Job: hold the bearings of a wrist pinion in their bore, against the thrust that pushes them out to the rear. Distances count rearward from the face of the rear bearing.

- Bearing: 35 mm outside, in a 35 mm bore in cast aluminium. Its inner ring is 22 mm across and turns.
- The bore goes on for 6 mm, then opens into a gear room.
- A gear hub of 20 mm turns on the same axis. The gear's teeth, 32 mm across, begin 12 mm back.
- A second pinion lies close by, so there is no room for a flange with screws.
- Thrust: up to 3.1 kN, reversing.
- It must press all round on the outer ring only, and come out again for repair.
- Two per robot, 4,000 a year, in oil.

With no room for screws beside the bore, the piece has to hold in the bore itself. I make it a threaded ring, M36 x 1.5, turned from C45. The casting is tapped in the bearing's own bore, which leaves 0.5 mm of thread height.

That is still enough. Six millimetres are four turns, and 4 x π x 35.5 x 0.5 = 223 mm² carry 3.1 kN at 14 MPa, which suits aluminium.

The ring is 8 mm long. It stands 2 mm out of the bore and stays 4 mm short of the gear's teeth. Its 24 mm bore clears the inner ring by 1 mm and the hub by 2 mm all round, and the rest presses on the outer ring.

It is tightened from behind by a pin spanner, in four 3 mm sockets on a 29.5 mm circle; a hexagon would need room outside the thread. Threadlocker holds it. It is blackened.

The model, in CadQuery:

```python
"""Wrist keeper."""

import math
import cadquery as cq

LEAD_IN = 0.5
DRILL_POINT = 140

KEEPER_THREAD = (36, 1.5, 8.5)  # diameter, pitch, depth; tapped in the bearings' bore, which leaves 62% of its height
length = 8
bore = 24

# pin socket
diameter, depth = 3, 3
r = diameter / 2
tip = r / math.tan(math.radians(DRILL_POINT / 2))

# A turned ring, every edge broken
piece = (
    cq.Workplane("XY")
    .circle(KEEPER_THREAD[0] / 2)
    .circle(bore / 2)
    .extrude(length)
    .edges("%CIRCLE")
    .chamfer(LEAD_IN)
)

hole = (
    cq.Workplane("XZ")
    .polyline([(0, 0), (r, 0), (r, -depth), (0, -depth - tip)])
    .close()
    .revolve(360, (0, 0, 0), (0, 1, 0))
)
holes = (
    cq.Workplane("XY", origin=(0, 0, length))
    .polarArray(29.5 / 2, 0, 360, 4)
    .eachpoint(lambda place: hole.val().moved(place), True)
)

result = piece.cut(holes)
```
